- First reduction gear of a micro servo: it takes the motor's motion to the next gear.
- Datum: its own underside, which runs on a washer 2.5 mm across. It turns on a fixed 1.24 mm pin.
- Driven by an 8-tooth pinion, module 0.2, 20 degrees, profile shift +0.5, at 4.1 mm centres, toothed from z -0.6 to 0.6.
- Drives a 37-tooth wheel, module 0.2, shift -0.4, at 4.8 mm centres, from z 1.25 to 1.95.
- Another gear on the same pin rests on it at z 2.15 and turns about eleven times slower.
- The lower part turns in a round recess 7.2 mm wide.
- 6,790 rpm at full speed; 0.014 N·m at stall. Greased.
- 10,000 a year.

The centres settle the teeth: 33 on the wheel, with shift -0.5 to match its driver, and 11 on the pinion. Eleven teeth need a shift of about 0.36 to avoid undercut; +0.4 does that and matches the next wheel.

The pinion's teeth run down to the wheel's face, where a hob has no run-out. Both are therefore metal injection moulded as one piece of 16MnCr5, then drilled, broached and case-hardened.

The wheel is only 0.55 mm wide, since its teeth carry 0.014 / 0.0033 = 4 N. The pinion carries 0.014 / 0.0011 = 13 N on a 0.7 mm face, about 300 MPa at the root. The 1.25 mm bore leaves 0.3 mm of steel under the roots.

A plain collar, 1.8 mm across and 0.1 mm high, ends the pinion, so the gear above runs on a smooth ring and not on tooth ends. The bore is chamfered at the wheel's end, which goes onto the pin first.

CAD program (FreeCAD, mm):

```python
"""First gear."""

import math
import FreeCAD as App
import Part
from FreeCAD import Vector

PIN_LEAD_IN = 0.15


class Gear:
    """Involute teeth; shift, addendum, thinning and the generating rack's tip radius are in modules."""

    def __init__(self, module, teeth, shift, addendum=1, thinning=0.06, root_fillet=0.38, pressure_angle=20):
        self.module = module
        self.teeth = teeth
        self.shift = shift
        self.addendum = addendum
        self.thinning = thinning
        self.root_fillet = root_fillet
        self.pressure_angle = pressure_angle

    @property
    def pitch_r(self):
        return self.module * self.teeth / 2

    @property
    def tip_r(self):
        return self.pitch_r + self.module * (self.addendum + self.shift)

    @property
    def root_r(self):
        return self.pitch_r - self.module * (1.25 - self.shift)


SHIFT, TOPPED = 0.4, 0.95  # keep eleven teeth free of undercut, and leave their tips a land
MOTOR_PINION = Gear(0.2, 8, 0.5, 0.85)  # comes fitted to the motor
WHEEL_1 = Gear(0.2, 33, -MOTOR_PINION.shift, thinning=0.16)
FINE_PINION = Gear(0.2, 11, SHIFT, TOPPED)
MIDDLE_BORE_D = 1.25
GEAR_NOSE_D, GEAR_NOSE_L = 1.8, 0.1  # plain collar on the end of the pinion
GEAR_1_L = 2.15
WHEEL_1_W = 0.55


def tooth_side(gear):
    """Root fillet and flank as a rack with rounded tips generates them: (radius, degrees from the tooth's middle) from the root up."""
    angle, r, tip_round = math.radians(gear.pressure_angle), gear.pitch_r, gear.root_fillet * gear.module
    half = gear.module * (math.pi / 2 + 2 * gear.shift * math.tan(angle) - gear.thinning) / 2

    def cut_by(along, height, normal):
        """A point of the rack cuts when its normal passes through the pitch point."""
        lead = height / math.tan(normal)
        return math.hypot(r + height, lead), math.degrees((along - lead) / r + math.atan2(lead, r + height))

    centre_height = gear.root_r - r + tip_round
    centre_along = half - centre_height * math.tan(angle) + tip_round / math.cos(angle)
    normals = [math.pi / 2 - share * (math.pi / 2 - angle) for share in (0, 0.75)]
    root = [cut_by(centre_along - tip_round * math.cos(n), centre_height - tip_round * math.sin(n), n) for n in normals]
    low = centre_height - tip_round * math.sin(angle)
    high = (math.sqrt(gear.tip_r**2 - (r * math.cos(angle)) ** 2) - r * math.sin(angle)) * math.sin(angle)
    heights = [low + (high - low) * (k / 4) ** 0.75 for k in range(5)]
    flank = [cut_by(half - height * math.tan(angle), height, angle) for height in heights]
    return root + flank if tip_round else flank


def gear_outline(gear):
    """Involute teeth, the first one on +x. As in the mould's wire-cut cavity, arcs join the points."""
    points = tooth_side(gear)
    step, foot, tip = 360 / gear.teeth, points[0], points[-1]
    polar = lambda r, a: Vector(r * math.cos(math.radians(a)), r * math.sin(math.radians(a)), 0)
    # up one side, over the tip, down the other side and along the root; every second point is the middle of an arc
    tooth = [(r, -a) for r, a in points] + [(tip[0], 0)] + points[::-1] + [(foot[0], step / 2)]
    outline = [polar(r, k * step + a) for k in range(gear.teeth) for r, a in tooth]
    arcs = [
        Part.Arc(outline[i], outline[i + 1], outline[(i + 2) % len(outline)]).toShape()
        for i in range(0, len(outline), 2)
    ]
    return Part.Face(Part.Wire(arcs))


def wheel_and_pinion(wheel, width, pinion, length, nose=0):
    """Both in one. Origin: the back of the wheel."""
    gear = gear_outline(wheel).extrude(Vector(0, 0, width))
    pinion_face = gear_outline(pinion).translated(Vector(0, 0, width))
    gear = gear.fuse(pinion_face.extrude(Vector(0, 0, length - nose - width)))
    if nose:
        gear = gear.fuse(Part.makeCylinder(GEAR_NOSE_D / 2, nose, Vector(0, 0, length - nose)))
    return gear


gear = wheel_and_pinion(WHEEL_1, WHEEL_1_W, FINE_PINION, GEAR_1_L, GEAR_NOSE_L)
gear = gear.cut(Part.makeCylinder(MIDDLE_BORE_D / 2, GEAR_1_L))
gear = gear.cut(Part.makeCone(MIDDLE_BORE_D / 2 + PIN_LEAD_IN, MIDDLE_BORE_D / 2, PIN_LEAD_IN))

result = gear
Part.show(result)
```
